Nine hundred bodies a year are needed to hold rails and ball screw of a 400 mm driven slide in line, against 537 N of peak thrust. With the origin on the screw, x along it and z toward the carriage, 15 mm rails lie at y ±29, z 17, with M4 every 60 mm from x −211 to 269; a bearing block 41.92 mm wide sits at z −25, held from below by M5 at x −188, y ±16; a 40 mm wide nut housing passes down to z −21, and the flange of its ball nut, as wide, to z −24. Plates close the ends at x −250 and 305 (M4 at y ±35, z 6 and −24; 6 mm pins at y ±33, z −9), sensors use M3 pairs 18 mm apart on side y 40, z −12.5, x −153.5, −125.5 and 273.5, and the machine's face at z −35 has M6 at x −170, −40, 140, 280, y ±15, and pins at x −140 and 255, y 15.

Everything lines up along one axis, so the body is a channel of constant section. At 900 × 0.555 m = 500 m a year, an extrusion die in aluminium 6063-T6 is worthwhile. Only the underside, the ends, the rail seats and the trough are milled.

- **Section:** 80 mm wide, with 19 mm walls under the rails and a 10 mm floor.
- **Rail seats:** each has a 2.5 mm shoulder on its outer side. The rails are pushed against these, which makes them straight and parallel.
- **Trough:** 42 mm wide, 0.04 mm a side over the bearing block, so its walls line the block up. Seats and trough are cut in one set-up.
- **Fixing:** the M6 heads are sunk 6.5 mm into the floor, out of the nut housing's way. The M5 heads are sunk from below, so the body lies flat.
- **Pins:** slip holes through the floor, press holes 8 mm deep in the ends.

Anodising protects it.

CAD program (FreeCAD, mm):

```python
"""Module body."""

import FreeCAD as App
import Part
from FreeCAD import Vector

UP = Vector(0, 0, 1)
DOWN = Vector(0, 0, -1)
LEFT = Vector(-1, 0, 0)
RIGHT = Vector(1, 0, 0)
BACK = Vector(0, 1, 0)


def both(size, middle=0):
    return [middle - size, middle + size]


def row(count, pitch, middle=0):
    return [middle + (k - (count - 1) / 2) * pitch for k in range(count)]


def grid(*axes):
    """Every point with one coordinate from each number or list."""
    points = [()]
    for a in axes:
        values = a if isinstance(a, (list, tuple)) else [a]
        points = [p + (v,) for p in points for v in values]
    return points


PITCH = {3: 0.5, 4: 0.7}
CLEAR = {5: 5.5, 6: 6.6}
COUNTERBORE = {5: (9.5, 5.3), 6: (11, 6.5)}
DOWEL_TIGHT = 5.98
DOWEL_FREE = 6.02
PILOT = 5.8
PILOT_PAST = 0.5
PIN_IN = 8


class LONG:
    """A named set of sizes."""

    travel = 400
    span = (-250, 305)
    half, trough, bottom, floor, seat, shoulder = 40, 21, -35, -25, 17, 2.5
    mounts = grid([-170, -40, 140, 280], both(15))
    mount_size = 6
    mount_pins = grid([-140, 255], 15)
    end_holes = grid(both(35), [6, -24])
    end_pins = grid(both(33), -9)
    rail_at = 29
    rail = (15, 12.5)
    rail_holes = row(9, 60, 29)
    rail_size = 4
    block = (56.8, 34, 24)
    head = (-202, -180)
    flag_at = 60


PLATE_T = 7
FLAG_L = 24
SENSOR_DROP, SENSOR_HOLES, HOME_STEP, LIMIT_PAST = 57, both(9), 28, 1.5
LONG.top = LONG.seat + LONG.block[2]  # the blocks' mounting face
LONG.flag_z = LONG.top + PLATE_T / 2
LONG.sensor_z = LONG.flag_z - SENSOR_DROP
limits = both(LONG.travel / 2 + LIMIT_PAST + FLAG_L / 2, LONG.flag_at)
LONG.sensors_at = [limits[0], limits[0] + HOME_STEP, limits[1]]
HEAD_BLOCK_SCREWS = grid(LONG.head[1] - 8, both(16))


def at_x(x, points):
    return [(x, y, z) for y, z in points]


def at_z(z, points):
    return [(x, y, z) for x, y in points]


def drilled(points, out, steps, tip=0):
    """Tools for stepped holes of (diameter, depth), with a conical tip if it has a height."""
    tools = []
    for point in points:
        start = 0
        for diameter, depth in steps:
            tools.append(Part.makeCylinder(diameter / 2, depth - start, Vector(*point) - out * start, out * -1))
            start = depth
        if tip:
            tools.append(Part.makeCone(diameter / 2, 0, tip, Vector(*point) - out * start, out * -1))
    return tools


def tapped(points, out, size, depth):
    """A blind thread, with the tap drill three pitches deeper."""
    core, floor = size - PITCH[size], depth + 3 * PITCH[size]
    return drilled(points, out, [(size, depth), (core, floor)], 0.3 * core)


def reamed(points, out, size, depth):
    """A blind dowel hole, with its pilot drill a little deeper."""
    return drilled(points, out, [(size, depth), (PILOT, depth + PILOT_PAST)], 0.3 * PILOT)


def counterbored(points, out, size, through):
    wide, deep = COUNTERBORE[size]
    return drilled(points, out, [(wide, deep), (CLEAR[size], through)])


def mirrored(half):
    """A symmetric outline from its right half."""
    return half + [(-y, z) for y, z in reversed(half)]


def channel_section(m):
    """The module body's section."""
    edge = m.rail_at + m.rail[0] / 2
    top = m.seat + m.shoulder
    return mirrored([(m.half, m.bottom), (m.half, top), (edge, top), (edge, m.seat), (m.trough, m.seat), (m.trough, m.floor)])


def make_module_body(m):
    corners = [Vector(m.span[0], y, z) for y, z in channel_section(m)]
    section = Part.Face(Part.makePolygon(corners + corners[:1]))
    body = section.extrude(Vector(m.span[1] - m.span[0], 0, 0))

    holes = tapped(grid(m.rail_holes, both(m.rail_at), m.seat), UP, m.rail_size, 10)
    holes += counterbored(at_z(m.floor, m.mounts), UP, m.mount_size, m.floor - m.bottom)
    holes += drilled(at_z(m.floor, m.mount_pins), UP, [(DOWEL_FREE, m.floor - m.bottom)])
    for x, out in zip(m.span, (LEFT, RIGHT)):
        holes += tapped(at_x(x, m.end_holes), out, 4, 11.5)
        holes += reamed(at_x(x, m.end_pins), out, DOWEL_TIGHT, PIN_IN)
    holes += counterbored(at_z(m.bottom, HEAD_BLOCK_SCREWS), DOWN, 5, m.floor - m.bottom)
    holes += tapped([(s + d, m.half, m.sensor_z) for s, d in grid(m.sensors_at, SENSOR_HOLES)], BACK, 3, 6)
    return body.cut(holes)


result = make_module_body(LONG)
Part.show(result)
```
